The flight controller of a small quadcopter, with its four motor drivers, gives its heat to a plate that also closes the belly. From the body's middle (x across, y rear, mm) the plate lies in a recess 48.6 wide from y -41.3 to 49.3, against a ledge, and is held from below by 2.2 mm screws with 4.2 mm heads at x ±20.3, y -36.5 and 44.5. The controller sits on the upper face with M2 x 5 screws at (±12.5, -15.5) and (2.5, 33), which pass 2.7 mm of board and spacer first; a strap crosses 6 mm below that face, and the air flows along the body. Mass counts in flight, and 100 are needed a year.

Heat has to spread from the drivers to the whole plate, so I choose 6061 and mill plate and fins from one piece, with no joint between them.

The strap leaves 6 mm of height, and I use 5.5. The base is 2.5 mm thick, because the controller's screws reach 2.3 mm into it and need that length of thread. The fins get the remaining 3 mm.

Seven fins, 1.5 mm thick at 5 mm pitch, run along the airflow over the full 90 mm. They raise the cooled surface from 4,320 to 8,100 mm². They end at x ±15.75, so the heads of the corner screws have room.

At this pitch the controller's three threaded holes fall between fins, so no fin is cut. At 48 x 90 mm the plate drops into its recess with 0.3 mm a side.

The model, in OpenSCAD:

```openscad
// Belly sink. Fins up, as it is milled.

$fn = 96;

TAP_CLEAR = 2.5;
SINK_W = 48;
SINK_Y = [-41, 49];
SINK_T = 2.5;
FIN_H = 3;
FIN_T = 1.5;
FIN_PITCH = 5;
FINS = 7;
SINK_BOLTS = [for (x = [-20.3, 20.3], y = [-36.5, 44.5]) [x, y]];
MAIN_BOLTS = [[-12.5, -15.5], [12.5, -15.5], [2.5, 33]];
eps = 0.01;

// Holes through the plate.
module bore(d, spots) {
    for (p = spots)
        translate([p[0], p[1], -eps])
            cylinder(d = d, h = SINK_T + 2 * eps);
}

// A block between two values of x, of y and of z.
module block(xs, ys, zs) {
    translate([xs[0], ys[0], zs[0]])
        cube([xs[1] - xs[0], ys[1] - ys[0], zs[1] - zs[0]]);
}

module sink() {
    difference() {
        union() {
            block([-SINK_W / 2, SINK_W / 2], SINK_Y, [0, SINK_T]);
            for (i = [0 : FINS - 1]) {
                x = (i - (FINS - 1) / 2) * FIN_PITCH;
                block([x - FIN_T / 2, x + FIN_T / 2], SINK_Y, [0, SINK_T + FIN_H]);
            }
        }
        bore(TAP_CLEAR, SINK_BOLTS);
        mirror([1, 0, 0]) bore(2, MAIN_BOLTS);
    }
}

sink();
```
